This wall closes the front half of a stage, while a moving tongue carries a plate holder out through it. Datum: lower edge, middle of the outer front face; x to the right as seen from the rear, y to the front, z up.

- Stage: 323 mm wide, 119 mm deep; a separate wall closes the rear half.
- Base plate: M3 threads in front at x ±60, z 5, and in both ends at y -40, z 5.
- The lid rests at z 103.5, with a 2 mm spigot, 319.4 mm wide, inside the walls.
- Tongue: 52 mm wide, z 81.5 to 84.5. Its centre runs from x -104 to 96, and 2 mm beyond.
- The holder's stem passes 3 mm in front.
- A key must reach a belt screw inside the left end (-x), at y -54, z 54.6.
- No fingertip may enter (ISO 13857: slots of 4 mm at most).
- Reagent drips; 30 a year.

The tongue is 3 mm thick and a fingertip is kept out by 4 mm, so the slot is exactly 4 mm high, with 0.5 mm above and below the tongue. It is 270 mm long. The tongue sweeps from x -132 to 124, which leaves at least 3 mm at the ends.

The wall carries no drive load. It is 1.2 mm DC01 steel, laser-cut, bent into a wide channel and powder-coated against drips. Its corners have a 7 mm outside radius. Each end runs back 59.35 mm, so the two halves meet with a 0.3 mm gap.

Front screws pass 3.4 mm holes. Those in the ends are 4 mm, because they lie beyond a bend. The lid's spigot holds the upper edge, so no flange or screw is needed there. A 3.4 mm hole in the left end lets the key through and little else.

The part in CadQuery (millimetres):

```python
"""Stage front wall."""

import cadquery as cq

CLEARANCE = {2: 2.4, 2.5: 2.9, 3: 3.4, 4: 4.5, 5: 5.5, 6: 6.6}
FOLD_HOLE = 4
SHEET = 1.2
SKIRT_Z = 6
SEAM_GAP = 0.3
SKIRT_SCREW_Z = 11
BEAM_T = 10
STAGE_W, STAGE_Y, STAGE_R, STAGE_H = 323, (337, 456), 7, 113.5
STAGE_MID = sum(STAGE_Y) / 2
LID_T = 4
LID_SPIGOT = 2
LID_Z = STAGE_H - LID_T - LID_SPIGOT
PILLAR_L = 40
DECK_Z = LID_Z - PILLAR_L - BEAM_T
WALL_END_Y, WALL_FRONT_X = (STAGE_Y[0] + 40, STAGE_Y[1] - 40), 60
SLIDE_Z = 25
TENSIONER, TRACK, JACK_OFFSET = (12, 14, 5.8), (20, 14.2, 6), 6
JACK_Z = TRACK[2] - TENSIONER[2] / 2
X_BELT_Y = 396
CARRIAGE_Z = DECK_Z + SLIDE_Z
CARRIAGE_T = 8
TONGUE_T = 3
WALL_SLOT = (270, TONGUE_T + 1)  # 4 mm admit no fingertip (ISO 13857)
BRACKET_Z = CARRIAGE_Z + CARRIAGE_T


def block(width, front, radius):
    """A block from the wall's open ends to y = front, with its two front corners rounded."""
    reach = STAGE_MID - STAGE_Y[0] - SEAM_GAP / 2
    return (
        cq.Workplane("XY", origin=(0, -reach, 0))
        .box(width, reach + front, STAGE_H - LID_T - SKIRT_Z, centered=(True, False, False))
        .edges("|Z and >Y")
        .fillet(radius)
    )


def stage_wall():
    """Half of the stage's wall. Origin: lower edge, middle of the long outer face; the ends run along -y."""
    fold_holes = (
        cq.Workplane("YZ", origin=(-STAGE_W / 2, 0, 0))
        .center(STAGE_Y[0] - WALL_END_Y[0], SKIRT_SCREW_Z - SKIRT_Z)
        .circle(FOLD_HOLE / 2)
        .extrude(STAGE_W)
    )
    return (
        block(STAGE_W, 0, STAGE_R)
        .cut(block(STAGE_W - 2 * SHEET, -SHEET, STAGE_R - SHEET))
        .cut(fold_holes)
    )


slot = (
    cq.Workplane("XZ")
    .center(0, BRACKET_Z - TONGUE_T / 2 - SKIRT_Z)
    .rect(*WALL_SLOT)
    .extrude(SHEET)
    .edges("|Y")
    .fillet(1)
)

# for the key that tensions the belt
key_hole = (
    cq.Workplane("YZ", origin=(-STAGE_W / 2, 0, 0))
    .center(X_BELT_Y + JACK_OFFSET - STAGE_Y[1], DECK_Z + JACK_Z - SKIRT_Z)
    .circle(CLEARANCE[3] / 2)
    .extrude(SHEET)
)

skirt_holes = (
    cq.Workplane("XZ")
    .pushPoints([(side * WALL_FRONT_X, SKIRT_SCREW_Z - SKIRT_Z) for side in (-1, 1)])
    .circle(CLEARANCE[3] / 2)
    .extrude(SHEET)
)

result = stage_wall().cut(slot).cut(key_hole).cut(skirt_holes)
```
